An egg-shaped quadcopter, 50 mm across and 64 mm tall, needs a cap for everything above its joint at 53.5 mm from the ground. The cap keeps four hinge pins of 1.2 mm in their half-round seats; they lie in the joint plane on the diagonals, 15.5 mm from the axis, and their ends reach 7 mm either side of each arm's centre. The arms' rounded roots, 9.3 mm wide and up to 2.85 mm in radius about the pins, turn beneath it. The shell below has a 0.7 mm lip of 17.25 mm outside radius, in three pieces 8 mm wide at the front, left and right, and two 1.4 mm screws rise through the shell 13.5 mm either side of the axis, to 56.7 mm. On the inner side of each pin end a post of that shell, 13.6 to 14.87 mm from the axis along the diagonal, rises 0.8 mm above the joint. A two-way JST PH charging plug enters from above, 13.5 mm behind the axis; its socket, 5.9 × 4.5 mm, reaches up to 56.8 mm, where only its rear edge meets the cap's skin. Each arm lifts with up to 0.15 N; yearly need is 100,000, for indoor use.

The loads are small, so the cap can be a plain 1 mm dome. It is injection moulded in ABS, and every feature is drawn along the axis, so the mould needs no slides.

Pads beside each arm, 0.2 mm clear of the posts, carry the upper half of the pin's seat and hold its ends down. Between them, notches leave 0.2 mm round the arm's root and 0.15 mm over the back of the open arm.

The rim's inner radius is 17.29 mm, which centres the cap on the lip with 0.04 mm to spare, or 0.17 mm toward the front, as the lip has no piece at the rear. Two bosses, 2.8 mm across, take the screws in 1.1 mm pilot holes. The screws reach 3.2 mm into them, and the holes stop about 0.9 mm under the outer surface, so the dome stays unbroken there. An opening of 6.8 × 5.4 mm passes the charging plug and leaves 0.45 mm on each side of its socket.

The model, in CadQuery:

```python
"""Crown."""

import math
import cadquery as cq

STATIONS = (45, 135, 225, 315)  # rear right, rear left, front left, front right
DRAFT = 0.55
SLOPE = math.tan(math.radians(DRAFT))
EGG_R, EGG_H = 25, 64
EQUATOR = EGG_H / 2
WALL, PLATE = 0.9, 1
SLOT_HALF = 5.1
SILL_Z = 48.3
PORT_W, PORT_D = 6.8, 5.4  # room for a JST PH plug
PILOT = 1.1
BOSS_D = 2.8
LONG_SCREW = 8
TIP_ROOM = 0.6
STACK_SCREW_X, STACK_SEAT = 13.5, 48.7
HINGE_X, HINGE_Z, SWING = 15.5, 53.5, 90
PIN_D, PIN_L, PIN_PLAY = 1.2, 14, 0.15  # ISO 2338 dowel
SEAT_HALF = 8
NOTCH = (3.05, 2.35)
NOTCH_PLAY = 0.15
PORT_Y = 13.5
HINGE = (HINGE_X, 0, HINGE_Z)
SIDES = (1, -1)


def slot_half(z):
    return SLOT_HALF - SLOPE * abs(z - EQUATOR)


def pad(x0, x1, y0, y1, z0, z1):
    """A block that has these sizes at z0 and narrows toward z1 by the draft."""
    width, depth = abs(x1 - x0), abs(y1 - y0)
    inset = 2 * SLOPE * abs(z1 - z0)
    return (
        cq.Workplane("XY", origin=((x0 + x1) / 2, (y0 + y1) / 2, z0))
        .rect(width, depth)
        .workplane(offset=z1 - z0)
        .rect(width - inset, depth - inset)
        .loft(ruled=True)
    )


def boss(x, y, d, tip, root):
    """A drafted round that is d across at its tip."""
    height = abs(root - tip)
    return cq.Workplane(
        obj=cq.Solid.makeCone(
            d / 2,
            d / 2 + SLOPE * height,
            height,
            cq.Vector(x, y, tip),
            cq.Vector(0, 0, root - tip),
        )
    )


def at_stations(shape):
    return [shape.rotate((0, 0, 0), (0, 0, 1), angle) for angle in STATIONS]


def egg(inset=0.0, z0=-1.0, z1=EGG_H + 1.0, start=STATIONS[0]):
    """The egg, or a body that far inside its skin, between two heights."""
    profile = (
        cq.Sketch()
        .push([(0, EQUATOR)])
        .ellipse(EGG_R - inset, EQUATOR - inset)
        .push([(EGG_R, (z0 + z1) / 2)])
        .rect(2 * EGG_R, z1 - z0, mode="i")
        .reset()
    )
    return (
        cq.Workplane("XZ")
        .placeSketch(profile)
        .revolve(360, (0, 0, 0), (0, 1, 0))
        .rotate((0, 0, 0), (0, 0, 1), start)
    )


def open_egg(inset=0.0):
    """The same body, swung out with an arm."""
    return egg(inset, 4, EGG_H - 4, 180).rotate(HINGE, (HINGE_X, 1, HINGE_Z), -SWING)


def barrel(radii, half):
    """A barrel about the hinge."""
    return (
        cq.Workplane("XY", origin=HINGE)
        .moveTo(0, -half)
        .lineTo(radii[1], -half)
        .threePointArc((radii[0], 0), (radii[1], half))
        .lineTo(0, half)
        .close()
        .revolve(360, (0, 0, 0), (0, 1, 0))
    )


def pin_room():
    return cq.Workplane("XZ", origin=HINGE).cylinder(
        PIN_L + 2 * PIN_PLAY, (PIN_D + PIN_PLAY / 3) / 2
    )


def port_room(z0, z1):
    """The way to the charging socket, through the crown."""
    return (
        cq.Workplane("XY", origin=(0, PORT_Y, z0))
        .rect(PORT_W, PORT_D)
        .extrude(z1 - z0)
        .edges("|Z")
        .fillet(0.8)
    )


NOTCH_HALF = slot_half(SILL_Z) + SLOPE * (HINGE_Z - SILL_Z)


def crown_notch():
    """Room for an arm's root; the open arm's back stays just clear of it."""
    block = cq.Workplane("XY", origin=(HINGE_X + 1, 0, HINGE_Z + 2)).box(8, 2 * NOTCH_HALF, 6)
    return open_egg(-NOTCH_PLAY).intersect(block).union(barrel(NOTCH, NOTCH_HALF))


inside = cq.Workplane("XY")
for side in SIDES:
    holder = pad(
        HINGE_X - 0.45,
        HINGE_X + 4,
        side * (NOTCH_HALF + 0.1),
        side * (SEAT_HALF - 0.4),
        EGG_H - 7,
        HINGE_Z,
    )  # holds a pin's end down
    for shape in at_stations(holder):
        inside = inside.union(shape)
    inside = inside.union(boss(side * STACK_SCREW_X, 0, BOSS_D, HINGE_Z, EGG_H))
inside = inside.intersect(egg(WALL / 2, HINGE_Z))

crown = egg(0, HINGE_Z).cut(egg(PLATE, EQUATOR))
for notch in at_stations(crown_notch()):
    crown = crown.cut(notch)
crown = crown.union(inside).cut(port_room(HINGE_Z + 0.5, EGG_H))
for room in at_stations(pin_room()):
    crown = crown.cut(room)
screws = (
    cq.Workplane("XY", origin=(0, 0, STACK_SEAT))
    .pushPoints([(-STACK_SCREW_X, 0), (STACK_SCREW_X, 0)])
    .circle(PILOT / 2)
    .extrude(LONG_SCREW + TIP_ROOM)
)
crown = crown.cut(screws)

result = crown
```
